Main beam between the shoulder and elbow of a hand-guided sack manipulator.

- Datum: the shoulder's vertical axis at the beam's centre height; x runs to the elbow, z up.
- Shoulder hub: 95 mm round at x = 0, from z = -64 to +46.
- Elbow sleeve: 63 mm round at x = 1,400, from z = -102 to +60.
- Below, a 40 mm square strut meets the beam at x = 135, and a 40 mm square tube lies against it from x = 1,155 to the sleeve. Both meet it at z = -40. The strut is closed at its foot, which bears through two rollers on the column under the shoulder; from the foot a 40 mm square brace rises to the lower tube at x = 1,155.
- Two rubber stops on one M8 stud, one each side, at x = 1,098 and z = 12.
- Two clips for an air tube, with M4 screws, on the -y side at x = 470 and 760, z = -16.
- The folding outer frame sweeps over the beam at z = 80.
- Load at the elbow: 1.6 kN down, with 2.4 kN m that bends the beam when the arms are straight and twists it when they stand square.
- Needed: 300 a year, for dusty, damp sheds.

The beam must resist bending and twist about equally, which calls for a closed section. I take rectangular tube 60 × 80 × 5 mm in S355, standing on edge. 2.4 kN m gives about 89 MPa in bending (over 27 cm³) or 58 MPa of shear in twist. Toward the hub the 1.6 kN adds up to 1.6 × 1.35 = 2.2 kN m. The brace takes most of that; the beam alone would bear 4.6 kN m, or 170 MPa, still under half of the steel's 355 MPa yield. Its underside then lies at z = -40, where the strut and lower tube meet it, and its top stays 40 mm below the sweeping frame.

Both ends are notched with a hole saw, 95 mm for the hub and 63 mm for the sleeve. The sleeve is only 3 mm wider than the tube, so the notch wraps nearly half of it and gives a long weld.

An 8.5 mm hole goes through both sides for the stops' stud. The clips get M4 threads in the near wall only. A 4 mm hole in the floor at x = 135 vents the strut, which would otherwise be sealed when welded.

The part in build123d (millimetres):

```python
"""Inner arm."""

from collections import namedtuple
from math import sqrt
from build123d import *

Section = namedtuple("Section", "w h wall r")
ARM_TUBE = Section(60, 80, 5, 7.5)
VENT_D = 4
Thread = namedtuple("Thread", "d pitch")
M4 = Thread(4, 0.7)
M8 = Thread(8, 1.25)
Slew = namedtuple("Slew", "bore d width cup_w seal_bore housing housing_bore")
SHOULDER = Slew(60, 85, 17, 14, 70, 95, 77)  # bearing 32912, seal 70 x 85 x 8
SLEEVE_D = 63
ARM_L = 1400
STRUT_X = 135
BUFFER_BACK = 302
BUFFER_UP = 12
CLIP_XS, CLIP_DROP = (470, 760), 16  # tube clips on the arm's -y side
UP = (Align.CENTER, Align.CENTER, Align.MIN)
CUT = Mode.SUBTRACT


def tube_section(tube, x=0):
    """A rectangular hollow section across X."""
    with BuildSketch(Plane.YZ.offset(x)) as section:
        RectangleRounded(tube.w, tube.h, tube.r)
        RectangleRounded(tube.w - 2 * tube.wall, tube.h - 2 * tube.wall, tube.r - tube.wall, mode=CUT)
    return section.sketch


def cope_start(tube_w, round_d):
    """Where a tube is sawn, measured from the axis of the round that it is coped to."""
    return int(sqrt(round_d**2 - tube_w**2) / 2)


def drill(d, at, along, depth):
    """A flat-ended hole in the piece that is being built."""
    with Locations(Plane(origin=at, z_dir=along)):
        Cylinder(d / 2, depth, align=UP, mode=CUT)


Y = Vector(0, 1, 0)
Z = Vector(0, 0, 1)

start, end = cope_start(ARM_TUBE.w, SHOULDER.housing), ARM_L - cope_start(ARM_TUBE.w, SLEEVE_D)
with BuildPart() as part:
    extrude(tube_section(ARM_TUBE, start), end - start)
    Hole(SHOULDER.housing / 2)
    with Locations((ARM_L, 0)):
        Hole(SLEEVE_D / 2)
    for x in CLIP_XS:
        drill(M4.d, (x, 0, -CLIP_DROP), -Y, ARM_TUBE.w)
    drill(M8.d + 0.5, (ARM_L - BUFFER_BACK, -ARM_TUBE.w, BUFFER_UP), Y, 2 * ARM_TUBE.w)
    drill(VENT_D, (STRUT_X, 0, 0), -Z, ARM_TUBE.h)

result = part.part
```
